A ball-handling unit floats up and down on the clamp that couples it to a wheelchair; this part, one on each side of the unit's tail, guides the clamp's rollers. Measured back from the unit's vertical aluminium rear plate, which starts 78 mm up, and up from the floor, a 24 mm roller runs on an upright line 65 mm back, its centre rising from 77 to 146 mm, and a 19 mm roller follows 42 mm below it. A 25.4 mm aluminium tube, centred 29.7 mm back and 106.7 mm up, crosses at right angles and must be held, while a 3 mm flange with its top at 74 mm meets the inner face for 33 mm. Knocks put up to 580 N on the rear edge of the roller way, 770 N on its front edge and 200 N sideways; 15 mm must stay clear of the floor, and 100 are needed a year.

Both rollers can share one upright slot, so the part is a flat profile: laser-cut 6.35 mm 5052 plate, tumbled, then welded to the rear plate and the tube. The slot is 24.3 mm wide, 0.3 more than the larger roller. It runs from 25.5 to 158.2 mm up, and its ends are the travel stops.

The rail behind it is 13 mm wide. Only narrow strips hold its ends, so I take it as a beam free to turn there: 580 × 133/4 = 19.3 N m, or about 108 MPa, which 5052-H32 bears. Sideways, 200 N acts 65 mm from the weld. The edge on the rear plate is 37 mm long after the tube's notch, which gives about 53 MPa without counting the welds to tube and flange.

The tube's notch opens to the front, so the cheek slides on from behind after the tube is in place. It leaves 10 mm to the slot, and the welded tube backs that strip. Below the slot 7 mm remains, which ends 18.5 mm above the floor.

The model, in CadQuery:

```python
"""Hitch cheek. z is up from the floor; y runs rearward, and the rear plate's rear face lies at y = PANEL (347.04), not at 0."""

from math import cos, radians, sin
import cadquery as cq

SHEET = 3.04
STEEL = 6.35
SHELF_Z = 74
REAR_Y = 344
PANEL = REAR_Y + SHEET
HOOP_D, HOOP_Y, HOOP_Z, HOOP_TILT = 25.4, -41, 284, 23
HOOP_CORNER = 56
HOOP_RUN = [(242,), (HOOP_CORNER, 95), (40,), (512, 38), (42,), (HOOP_CORNER, 47)]
HITCH_Y = 412
HITCH_Z = 77
HITCH_TRAVEL = 69
HITCH_SPAN = 42
HITCH_ROLLERS = {"Upper": (24, 12.7, 8), "Lower": (19, 11.5, 6)}  # bearings 628 and 698: outside, inner ring, width
SLOT_W, SLOT_RAIL, SLOT_END = HITCH_ROLLERS["Upper"][0] + 0.3, 13, 7


def prism(points, depth):
    """A polygon in y, z, extruded toward +x; a third number rounds that corner."""
    body = cq.Workplane("YZ").polyline([p[:2] for p in points]).close().extrude(depth)
    for y, z, radius in (p for p in points if len(p) == 3):
        body = body.edges(cq.selectors.NearestToPointSelector((depth / 2, y, z))).fillet(radius)
    return body


def hoop_reach():
    """Distance across the hoop, from its first straight to its tail."""
    reach, heading = 0, 0
    for step in HOOP_RUN:
        if len(step) == 2:
            radius, turn = step
            reach += radius * (cos(radians(heading)) - cos(radians(heading + turn)))
            heading += turn
        else:
            reach += step[0] * sin(radians(heading))
    return reach


HOOP_REACH = hoop_reach()
REAR_BAR = (HOOP_Y + HOOP_REACH * cos(radians(HOOP_TILT)), HOOP_Z - HOOP_REACH * sin(radians(HOOP_TILT)))

half, top = SLOT_W / 2, HITCH_Z + HITCH_TRAVEL + SLOT_W / 2
bottom, back = HITCH_Z - HITCH_SPAN - HITCH_ROLLERS["Lower"][0] / 2, HITCH_Y + half + SLOT_RAIL

plate = prism(
    [
        (PANEL, SHELF_Z - 16),
        (HITCH_Y - half - SLOT_RAIL, bottom - SLOT_END, 12),
        (back, bottom - SLOT_END, 10),
        (back, top + SLOT_END, 22),
        (HITCH_Y - half, top + SLOT_END, 20),
        (PANEL, top - 18),
    ],
    STEEL,
)

# roller slot: round at the top, small corner radii at the bottom
roller_slot = (
    cq.Workplane("YZ")
    .moveTo(HITCH_Y - half, bottom)
    .lineTo(HITCH_Y + half, bottom)
    .lineTo(HITCH_Y + half, top - half)
    .threePointArc((HITCH_Y, top), (HITCH_Y - half, top - half))
    .close()
    .extrude(STEEL)
    .edges("|X").edges("<Z").fillet(4)
)

# notch for the hoop's rear bar, open at the panel
bar_notch = (
    cq.Workplane("YZ")
    .center(REAR_BAR[0] - HOOP_D, REAR_BAR[1])
    .slot2D(3 * HOOP_D + 0.1, HOOP_D + 0.1)
    .extrude(STEEL)
)

result = plate.cut(roller_slot).cut(bar_notch)
```
